Two leads enter a drinks machine's pump box through its rear wall: the pump's supply and the controller's signal.

- Datum: the wall's middle, y up, x to the right as seen from inside the box.
- Supply: a panel jack with an M8 thread at (5, 5), its nut 10 mm across flats.
- Signal: a plug of 8.4 x 2.5 mm, long side level, goes through at (0, 26.5) into a header just behind the wall. It must pull out by hand.
- The long sides' inner faces are at x ±15, with slots for 10 mm tabs at y ±26.
- Floor and top, 3 mm thick, have outer faces at y ±37.5 and a central notch each, 10.3 x 3 mm.
- The wall must stand on the floor alone while plugs are fitted inside; an M3 x 10 screw comes up at x −9.
- 300 a year.

Plugging and unplugging push and pull on this wall, so it has tabs on all four edges: two to each side, one up and one down. All of them are cut in one go with the outline, by laser from 3 mm ABS. The notches in floor and top are open to the rear, so the upper and lower tabs stop only a push; a pull is held by the four tabs in the sides' slots.

The jack has an 8.2 mm hole, with 5.9 mm of plate left between it and the nearer edge. The signal plug passes through a slot of 10.5 x 4 mm. That leaves about 0.7 mm above and below, enough to find the header behind by feel.

So that the wall stands before the sides close the box, a T-shaped slot at x −9 holds an M3 nut, 3 mm above the floor. The screw reaches 1.6 mm past the nut, and the slot is 8 mm deep to make room for its end.

The model, in CadQuery:

```python
"""Box back."""

import cadquery as cq

SHEET = 3  # black ABS
M3_HOLE = 3.2
TAB = 10
TAB_LEAD = 0.8
T_SLOT_L, NUT_SEAT, NUT_POCKET = 8, 3, (5.7, 2.6)
PIN = 2.54
SHROUD_WALL = 0.7
SHROUD_PLAY = 0.08
ANGLED_Z = PIN / 2 + SHROUD_PLAY + SHROUD_WALL
BOX_INSIDE, BOX_SIDE, BOX_RIM = 30, (82, 81), 3
BOX_H = BOX_SIDE[1] - 2 * BOX_RIM
WALL_TAB_PITCH = 52
WALL_BOLT_X = -9  # an end wall is screwed to the floor here
RELAY_LEG = 10
JACK_AT, JACK_HOLE = (5, 5), 8.2
RELAY_Z = BOX_H / 2 - SHEET - RELAY_LEG
PLUG_SLOT = (10.5, 4)


def t_slot():
    """Room for a screw and its nut, up from a plate's edge."""
    slot = cq.Workplane("XY").box(M3_HOLE, T_SLOT_L, SHEET, centered=(True, False, False))
    nut = (
        cq.Workplane("XY")
        .box(*NUT_POCKET, SHEET, centered=(True, False, False))  # ISO 4032 M3
        .translate((0, NUT_SEAT, 0))
    )
    return slot.union(nut)


def side_tabs():
    """A tab into each side of the pump box, its corners cut to lead in."""
    return (
        cq.Workplane("XY")
        .box(BOX_INSIDE + 2 * SHEET, TAB, SHEET, centered=(True, True, False))
        .edges("|Z")
        .chamfer(TAB_LEAD)
    )


def box_wall():
    """End wall of the pump box: two tabs to each side, one up and one down, and a nut that holds it upright on the floor."""
    tabs, slot = side_tabs(), t_slot()
    return (
        cq.Workplane("XY")
        .box(TAB, BOX_H, SHEET, centered=(True, True, False))
        .edges("|Z")
        .chamfer(TAB_LEAD)
        .union(
            cq.Workplane("XY").box(
                BOX_INSIDE, BOX_H - 2 * SHEET, SHEET, centered=(True, True, False)
            )
        )
        .union(tabs.translate((0, -WALL_TAB_PITCH / 2, 0)))
        .union(tabs.translate((0, WALL_TAB_PITCH / 2, 0)))
        .cut(slot.translate((WALL_BOLT_X, SHEET - BOX_H / 2, 0)))
    )


back = (
    box_wall()
    .faces(">Z")
    .workplane(origin=(0, 0, 0))
    .pushPoints([JACK_AT])
    .hole(JACK_HOLE)
    .faces(">Z")
    .workplane(origin=(0, 0, 0))
    .pushPoints([(0, RELAY_Z + ANGLED_Z)])
    .rect(*PLUG_SLOT)
    .cutThruAll()
)

result = back
```
